This wall closes the rear of a welded aluminium battery box on an outdoor robot. Datum: the box's middle and underside.

- Caps a U-shaped shell 390 mm wide and 298 mm high, with 9 mm outside radius at both lower bends. A flat rim is welded along the top.
- Two coolant tubes leave at x ±45, height 165, through M16 glands.
- Also carries an emergency stop (22.3 mm hole, 40 mm head, contacts 38 mm tall behind) and two M16 connectors. A hand must reach all three; equipment behind the wall stands up to height 181.
- Inside, two welded ledges at x ±85, tops at 172, hold the rear of a 15 kg deck.
- At each upper corner a side stringer brings in about 100 N·m from the payload.
- Tight against hose water. 100 per year.

Everything here lies in one plane, so I make a flat laser-cut plate and leave the bending to the shell. 5052-H32 welds well to an aluminium shell. At 4 mm it gives the glands a firm face, and the corner moments act in its plane, where 298 mm of depth makes them small.

The outline follows the shell's outside, with 9 mm radii at the lower corners, so one weld can run round the joint and seal it.

The tube holes are fixed at x ±45. I put the stop and the connectors in one row at height 261, which is 80 mm above the equipment behind. The stop sits in the middle, with a connector 90 mm to either side, so a hand finds the red head without touching a plug. Its contacts reach 19 mm up, and 37 mm are there.

M16 units get 16.2 mm holes, close enough for their seals. Powder coat follows welding.

The part in build123d (millimetres):

```python
"""Box back, drawn flat as seen from astern: y is up, from 174 below the box's underside, and z points out of the box."""

from build123d import *

BELLY_T = 4
BELLY_Z = 140
CROSS_H = 30
U_BOX = 195
BOX_T = 4
BOX_BEND_R = 5
BOX_Z1 = 472
BOX_Z0 = BELLY_Z + BELLY_T + CROSS_H
TAIL_HOLES = {"stop": (0, 435, 22.3), "release": (90, 435, 16.2), "cooler": (-90, 435, 16.2)}  # seen from astern; no load covers this stop button
DECK_Z = 354
DECK_T = 8
COLD_T = 14
TUBE_XS = (-45, 45)
TUBE_Z = DECK_Z - DECK_T - COLD_T / 2


def outline(points):
    with BuildSketch() as shape:
        with BuildLine():
            Polyline(*[p[:2] for p in points], close=True)
        make_face()
        for x, y, *radius in points:
            if radius:
                fillet(shape.vertices().sort_by_distance((x, y, 0))[0], radius[0])
    return shape.sketch


BOX_END = [(-U_BOX, BOX_Z1), (-U_BOX, BOX_Z0, BOX_BEND_R + BOX_T), (U_BOX, BOX_Z0, BOX_BEND_R + BOX_T), (U_BOX, BOX_Z1)]

with BuildPart() as back:
    extrude(outline(BOX_END), amount=BOX_T)
    for x, z, d in [*TAIL_HOLES.values(), *[(x, TUBE_Z, 16.2) for x in TUBE_XS]]:
        with Locations((x, z)):
            Hole(d / 2)

result = back.part
```
